Across the front of a rail tractor, one member holds the bumper, a feeler hoop's two roots and a rail sensor, and hides their cables.

From the member's middle, heights from its underside:
- It lies on a plate 280 mm wide, with M5 bolts at ±110. All cables leave through the plate at the middle, in a 22 mm grommet.
- The hoop's roots fit against its ends, 710 mm apart, each with upright M4 bolts at 333 and 345. The sensor shares the right pair, underneath.
- The bumper's back is 30 mm high, tapped M4 at ±190, height 16. Its lead enters at -225, height 8.
- The sensor's 3 mm lead enters from behind at +315, height 10, in a 5 mm grommet.
- A boot on one end: 400 N with shock.
- Rain; 200 a year.

Cables inside and a boot on the end both call for a closed tube. Square tube of 31.75 mm with a 1.6 mm wall gives flat seats on all four sides and backs the whole bumper.

A boot 245 mm outside the M5 bolt makes 98 N m. With the bolt holes taken off, the section has about 1500 mm³, so the stress is 65 MPa, well below what 6063-T6 bears.

Tightened bolts would crush so thin a wall. At each upright bolt the lower wall is therefore opened to 8.2 mm for a sleeve, which stands against the upper wall. The bumper's screws sit inside the tube: they go in through 8.2 mm holes in the back and clamp on the front wall, where the holes are 4.5 mm. Nothing then shows beside the bumper.

The bar is sawn to 710 mm and drilled in a jig. It needs no welding, which would soften the alloy.

CAD program (build123d, mm):

```python
"""Carrier bar. About its own middle; the sensors' cables run inside."""

from build123d import *

GAUGE = 710
BELLY = 54
CARRIER_OUTLET = 22
CARRIER = 31.75
CARRIER_WALL = 1.6
CARRIER_CORNER = 1.5
CARRIER_Z = BELLY + CARRIER / 2
CARRIER_BOLTS, SADDLE_BOLTS, BUMPER_SCREWS, BUMPER_LEAD = (-110, 110), (-345, -333, 333, 345), (-190, 190), (-225, 62)
LEAD_HOLE = 5
RAIL_LEAD_AT = (315, 64)


def bores(plane, d, spots, reach=1000):
    """Round holes square to a plane, to be subtracted."""
    with BuildPart(mode=Mode.PRIVATE) as holes:
        with Locations(*[plane.location * Pos(*spot) for spot in spots]):
            Cylinder(d / 2, 2 * reach)
    return holes.part


CARRIER_UNDER, CARRIER_FRONT = Plane((0, 0, -CARRIER / 2), x_dir=(1, 0, 0), z_dir=(0, 0, -1)), Plane.XZ.offset(CARRIER / 2)
CARRIER_BACK, SLEEVE_D = Plane((0, CARRIER / 2, 0), x_dir=(1, 0, 0), z_dir=(0, 1, 0)), 8
CARRIER_HOLES = [  # face, diameter, depth and places
    (CARRIER_UNDER, 5.5, CARRIER + 2, [(x, 0) for x in CARRIER_BOLTS]), (CARRIER_UNDER, 4.5, CARRIER + 2, [(x, 0) for x in SADDLE_BOLTS]), (CARRIER_UNDER, CARRIER_OUTLET, 4, [(0, 0)]),
    (CARRIER_UNDER, SLEEVE_D + 0.2, 4, [(x, 0) for x in CARRIER_BOLTS + SADDLE_BOLTS]), (CARRIER_BACK, SLEEVE_D + 0.2, 4, [(x, 0) for x in BUMPER_SCREWS]),
    (CARRIER_FRONT, 4.5, 4, [(x, 0) for x in BUMPER_SCREWS]), (CARRIER_FRONT, 6, 4, [(BUMPER_LEAD[0], BUMPER_LEAD[1] - CARRIER_Z)]),
    (CARRIER_BACK, LEAD_HOLE, 4, [(RAIL_LEAD_AT[0], CARRIER_Z - RAIL_LEAD_AT[1])])]

with BuildPart() as bar:
    with BuildSketch(Plane.YZ):
        RectangleRounded(CARRIER, CARRIER, CARRIER_CORNER)
        Rectangle(CARRIER - 2 * CARRIER_WALL, CARRIER - 2 * CARRIER_WALL, mode=Mode.SUBTRACT)
    extrude(amount=GAUGE / 2, both=True)
    for face, d, depth, spots in CARRIER_HOLES:
        add(bores(face, d, spots, depth), mode=Mode.SUBTRACT)

result = bar.part
```
